Stiffen a boat's battery lid from below. The lid is an ASA shell, 3 mm thick, held by three knobs at (358, ±56) and (566, 0), with x from the boat's stern and y from its centreline. Between them a soft foam seal pushes up with about 60 N in all, and the lid must not bow enough to open it.

Your part goes against the lid's flat underside and hangs into the opening that the seal surrounds. That opening runs from x = 367 to 554 and is 108 wide as far as x = 487. It then narrows to 60 at the front, with rounded corners. The lid is lifted off often and must drop back without catching. Wiring starts 20 below the lid's underside. Expect sun on a closed lid, and damp air below. 120 a year.

A flat lid is weak over the 208 mm between aft and front knobs. Thickening it adds mass everywhere, so I close it into a box with a shallow pan bonded underneath.

The pan is thermoformed from ASA like the lid, so the bond joins like to like and both expand alike. At 1.3 mm it is thin, because it works as the box's far skin, 14 below the lid. That leaves about 6 to the wiring.

Its outline follows the opening with 2 mm of play all round, so the lid drops in freely. A rim about 7 wide gives the adhesive its land. The walls slope 20 degrees, which releases the pan from its tool and guides the lid into place.

A 3 mm hole in the pan's floor lets the trapped air breathe; otherwise sun on the lid would load the bond with pressure.

The part in build123d (millimetres):

```python
"""Hatch liner."""

from math import copysign, cos, radians, tan
from build123d import *

def cosd(angle):
    return cos(radians(angle))


def tand(angle):
    return tan(radians(angle))


OPENING_PLAN = [(367, 54, 10, 0), (487, 54, 230, 0), (554, 30, 14, 0)]  # under the hatch
LINER_DRAFT = 20
LINER_PLAN = [(x, y, r, LINER_DRAFT) for x, y, r in ((376, 45, 10), (485, 45, 200), (545, 23, 10))]  # under the hatch
LINER_WALL, LINER_DEPTH, LINER_PLAY, LINER_VENT = 1.3, 14, 2, 3  # a pan that makes the hatch a closed box, stiff from knob to knob
BATTERY_X = 460


def both_sides(port, aft_draft=0):
    """A port half plan with its starboard mirror image."""
    return port + [(x, -y, r, port[k - 1][3] if k else aft_draft) for k, (x, y, r, _) in enumerate(port) if y][::-1]


OPENING = both_sides(OPENING_PLAN)


def plan(ring, z=0.0, rise=0.0, inset=0.0):
    """The outline of a plan at z, with its walls followed for rise and moved in by inset."""
    ways = [(Vector(b[:2]) - Vector(a[:2])).normalized() for a, b in zip(ring, ring[1:] + ring[:1])]
    moves = [rise * tand(draft) + inset / cosd(draft) for *_, draft in ring]
    arcs = []
    for k, (x, y, r, _) in enumerate(ring):
        u, v = ways[k - 1], ways[k]
        turn, half = u.cross(v).Z, u.get_angle(v) / 2
        corner = Vector(x, y, z) + (u * moves[k] - v * moves[k - 1]) / turn
        r = max(r + copysign(inset, turn), 2)
        arcs.append((corner - u * r * tand(half), corner + (v - u).normalized() * r * (1 / cosd(half) - 1), corner + v * r * tand(half)))
    return Wire([edge for a, b in zip(arcs, arcs[1:] + arcs[:1]) for edge in (Edge.make_three_point_arc(*a), Edge.make_line(a[2], b[0]))])


def terrace(ring, given_at, z0, z1, inset, way=1):
    """A drafted block on a plan, from z0 to z1. It narrows upward, or downward if way is -1."""
    return Solid.make_loft([plan(ring, z, way * (z - given_at), inset) for z in (z0, z1)], ruled=True)


def creases(solid, low=-999, high=999):
    """The sharp edges of a solid that lie between two heights."""
    beside = {}
    for face in solid.faces():
        for edge in face.edges():
            beside.setdefault(edge, []).append(face)
    return [edge for edge, faces in beside.items() if len(faces) == 2 and low < (edge @ 0.5).Z < high
            and faces[0].normal_at(edge @ 0.5).get_angle(faces[1].normal_at(edge @ 0.5)) > 2]


def blended(solid, radius, low=-999, high=999):
    solid = solid.solid()
    return solid.fillet(radius, creases(solid, low, high))


def flanged(tub, underside, radius):
    """A tub that hangs from a wide flat sheet, blended where they meet."""
    box = tub.bounding_box()
    sheet = Solid.make_box(box.size.X + 100, box.size.Y + 100, 20, Plane((box.min.X - 50, box.min.Y - 50, underside)))
    whole = (tub + sheet).solid()
    return whole.fillet(radius, [edge for edge in creases(whole, high=underside + 1) if box.min.X - 1 < (edge @ 0.5).X < box.max.X + 1 and box.min.Y - 1 < (edge @ 0.5).Y < box.max.Y + 1])


def liner_form(t):
    """The top of its rim is at z = 0."""
    pan = terrace(both_sides(LINER_PLAN, LINER_DRAFT), -LINER_WALL, t - LINER_DEPTH, 4, t, way=-1)
    return flanged(blended(pan, 4 - t, high=t + 1 - LINER_DEPTH), t - LINER_WALL, 1 + t)


outside, inside = liner_form(0), liner_form(LINER_WALL)
with BuildPart() as liner:
    add(outside)
    add(inside, mode=Mode.SUBTRACT)
    extrude(Face(plan(OPENING, inset=LINER_PLAY)), amount=LINER_DEPTH + 1, both=True, mode=Mode.INTERSECT)
    with Locations((BATTERY_X, 0, -LINER_DEPTH)):
        Cylinder(LINER_VENT / 2, 4 * LINER_WALL, mode=Mode.SUBTRACT)

result = liner.part
```
